Iron holders are clamped at any place along a slotted bar. This part lies behind the bar and takes the holder's screws.

Positions along the bar are from its centre:
- The bar is 162 mm long, 18 mm high and 8 mm thick. The slot is 4.5 mm high and runs from 15 to 77 mm.
- A shaft clamp behind the bar reaches out to 13 mm.
- The holder's middle can be set anywhere from 30 to 63.5 mm.
- Three M4 screws in a row, 11.5 mm apart, come through the slot and stand out 4 mm behind the bar.
- The user loosens and tightens them from the front with one key, often, and cannot reach behind.
- If the tip is driven into the work, 175 N pushes the holder along the bar's face.
- 600 a year.

Three loose nuts would turn and fall once the screws were slack. One strip with three M4 threads cannot turn, and all three screws can be worked from the front.

It is 4 mm thick, so every thread is used and the screws end flush. It is 12 mm high and bears 3.75 mm above and below the slot. Its length is 33 mm, which leaves 5 mm from the centre of each outer thread to the end. With the holder fully inward the strip ends at 13.5 mm, 0.5 mm from the shaft clamp; fully outward it ends at 80 mm, still on the bar.

An M4 tightened to 1.6 N m pulls with about 2 kN. Three of them at a friction of 0.15 hold some 900 N against the 175 N push. Stainless 304 bears repeated tightening better than aluminium threads would. The strip is laser-cut, tapped and tumbled.

CAD program (CadQuery, mm):

```python
"""Nut strip. Its origin lies at the middle thread, in the face that meets the bar; x runs along the bar, and +y points to the rear."""

import cadquery as cq

DISC_SCREW_R = 11.5

strip = (
    cq.Workplane("XZ")
    .rect(2 * DISC_SCREW_R + 10, 12)
    .extrude(-4)
    .edges("|Y")
    .fillet(2)
    .faces("<Y")
    .workplane(origin=(0, 0, 0))
    .pushPoints([(-DISC_SCREW_R, 0), (0, 0), (DISC_SCREW_R, 0)])
    .hole(4)
)

result = strip
```
